Five cords close a prosthetic hand, and each must be trimmed to length on its own. Each cord is tied to a small slider in a block on the forearm, and a screw from behind draws the slider back.

- Socket: 15.5 mm deep from the block's front to its 2.5 mm rear floor. Its section will follow the slider with 0.2 mm of play.
- Sockets stand 6.4 mm apart in a row and need about 1 mm of wall between them.
- Screw: thread-forming, 2.9 × 16 mm, through the floor.
- Adjustment: 4 mm, ending with the slider against the floor. The slider must not turn with the screw.
- Cord: 1 mm braid, pulling forward with up to 100 N. Its knot must stay in front of the block at every setting.
- Volume: 250 a year.

A tall hexagon, 5 mm wide and 6.6 mm high, can't turn in its socket. With 0.2 mm of play a side, 1 mm of wall remains between neighbours.

The slider is 21 mm long. Drawn fully home, its cross hole for the cord still lies 18.4 mm from the floor, so the hole's edge stands 1.9 mm clear of the block. A 2.3 mm pilot hole runs in 16 mm, deeper than the 13.5 mm that the screw can reach, and stops short of the cord's hole.

The weakest section is at that 2 mm hole, where about 14 mm² remain: 100/14 = 7 MPa. ABS is enough for this if the pull doesn't part its layers. So the pin is printed solid, lying on one of its flats, with the layers along the cord. The screw forms its own thread, which saves an insert in each of the five.

The part in build123d (millimetres):

```python
"""Tensioner pin. A hexagon bar with the screw's pilot hole behind and the tendon's eye in front. Origin on its rear face."""

from build123d import *

LEAD_IN = 0.4
TENDON_D = 1
PIN_W = 5
PIN_H = 6.6
PIN_FLAT = 4
PIN_LENGTH = 21
PIN_EYE = 2.6
PIN_BORE_DEPTH = 16
TENSION_PILOT = 2.3


def pin_corners(play):
    """A tall hexagon, which can't turn in its socket."""
    y, flat, peak = PIN_W / 2 + play, (PIN_FLAT + play) / 2, PIN_H / 2 + play
    return [(y, -flat), (y, flat), (0, peak), (-y, flat), (-y, -flat), (0, -peak)]


with BuildPart() as pin:
    with BuildSketch(Plane.YZ):
        Polygon(*pin_corners(0), align=None)
    extrude(amount=-PIN_LENGTH)
    chamfer(pin.edges().filter_by(Plane.YZ), LEAD_IN)
    with BuildSketch(Plane.YZ):
        Circle(TENSION_PILOT / 2)
    extrude(amount=-PIN_BORE_DEPTH, mode=Mode.SUBTRACT)
    with Locations((PIN_EYE - PIN_LENGTH, 0, 0)):
        Hole(TENDON_D)

result = pin.part
```
